Please design the floor of a sheet-metal locker that stands on a lower locker. Datum: the locker's middle in plan, at the height of the floor's upper face and 0.75 in front of that face's centre; y to the rear, z up, in mm.

- Side walls: inner faces at x ±298.5; screws at y 0 and ±230.
- Corner plates in front: rear faces at y −297; screws at x ±234.5 and ±284.5.
- Back panel: inner face at y 298.5; screws at x 0 and ±284.5.
- All screws are M5 in 5.8 holes at z −15, with nuts fitted from below.
- Lower locker: top at z −30, surely flat only within 296 of the centre in x.

The floor carries 250 N spread out, and passes the loaded cabinet's 660 N to the locker below. Its front edge shows under the door. The room is damp. We need 1,000 a year.

The floor needs a face toward every neighbour and something flat to stand on, so it is a tray with four 30 mm flanges turned down. The screw holes then lie at mid-height.

Bare side flanges would end at x 298.5, beyond the surely flat part of the locker below. They turn in by 15 mm as feet, which bear well inside 296 mm and leave the middle open for fitting nuts.

Galvanised sheet of 1 mm is enough: as a plain plate held at its edges, the panel sees at most 0.29 × 0.0007 × 597² / 1² = 72 N/mm² under 250 N.

It is laser cut, then the feet and the four flanges are folded on a press brake. The flanges stop 2.5 mm short of the neighbouring outer faces, which leaves open corner seams and needs no welding. The front flange serves as the sill.

The model, in OpenSCAD:

```openscad
// Floor.

$fn = 96;

T = 1; // panels
PLATE = 1.5; // corner plates in front
RELIEF = 0.5; // a notch reaches this far past a bend
NOTCH = 2 * T + RELIEF; // from a panel's outer face to the end of the flange beside it
PLAN = 600; // the locker below
PLAY = 3; // its play between the angles that keep this locker in place on it
POCKET = (PLAN + PLAY) / 2;
DIMPLE_H = 2;
HALF = POCKET - DIMPLE_H;
FLANGE = 30; // the floor's flanges, and the side walls' front and rear ones
FLOOR_SIDE = HALF - T;
FLOOR_FRONT = -HALF + T + PLATE; // the sill lies behind the side walls' front flanges and the corner plates
FOOT = 15; // the floor's side flanges turn inward by this, and stand on the locker below
HOLE = 5.8;
SCREW_X = HALF - FLANGE / 2;
BRACE_PITCH = 50;
INNER_X = SCREW_X - BRACE_PITCH;
SIDE_Y = 230;
FRONT_XS = [-SCREW_X, -INNER_X, INNER_X, SCREW_X];
SIDE_YS = [-SIDE_Y, 0, SIDE_Y];
BACK_XS = [-SCREW_X, 0, SCREW_X];

width = 2 * FLOOR_SIDE;
depth = FLOOR_SIDE - FLOOR_FRONT;
mid_y = (FLOOR_SIDE + FLOOR_FRONT) / 2;
side_depth = depth - 2 * NOTCH;
end_width = width - 2 * NOTCH;

eps = 0.01;

// A rectangle centred on x = 0, between two heights, with rounded corners.
module rounded(x, top, bottom, r) {
    offset(r = r)
        offset(delta = -r)
            translate([-x / 2, bottom])
                square([x, top - bottom]);
}

// The section of a sheet bent into a closed box, hanging down from z = 0.
module bent(x, height) {
    difference() {
        rounded(x, 0, -height, 2 * T);
        rounded(x - 2 * T, -T, T - height, T);
    }
}

// panel with the side flanges and their feet
module sides() {
    translate([0, mid_y, 0])
        rotate([90, 0, 0])
            linear_extrude(height = side_depth, center = true)
                difference() {
                    bent(width, FLANGE);
                    translate([-width / 2 + FOOT, -FLANGE - eps])
                        square([width - 2 * FOOT, FLANGE / 2 + eps]);
                }
}

// panel with the front and rear flanges
module ends() {
    translate([0, mid_y, 0])
        rotate([90, 0, 90])
            linear_extrude(height = end_width, center = true)
                difference() {
                    bent(depth, 2 * FLANGE);
                    translate([-depth / 2 - eps, -2 * FLANGE - eps])
                        square([depth + 2 * eps, FLANGE + eps]);
                }
}

// screw holes in the front, rear and side flanges
module screw_holes() {
    translate([0, 0, -FLANGE / 2]) {
        for (x = FRONT_XS)
            translate([x, 0, 0])
                rotate([90, 0, 0])
                    cylinder(h = PLAN, d = HOLE);
        for (x = BACK_XS)
            translate([x, 0, 0])
                rotate([-90, 0, 0])
                    cylinder(h = PLAN, d = HOLE);
        for (y = SIDE_YS)
            translate([0, y, 0])
                rotate([0, 90, 0])
                    cylinder(h = 2 * PLAN, d = HOLE, center = true);
    }
}

difference() {
    union() {
        sides();
        ends();
    }
    screw_holes();
}
```
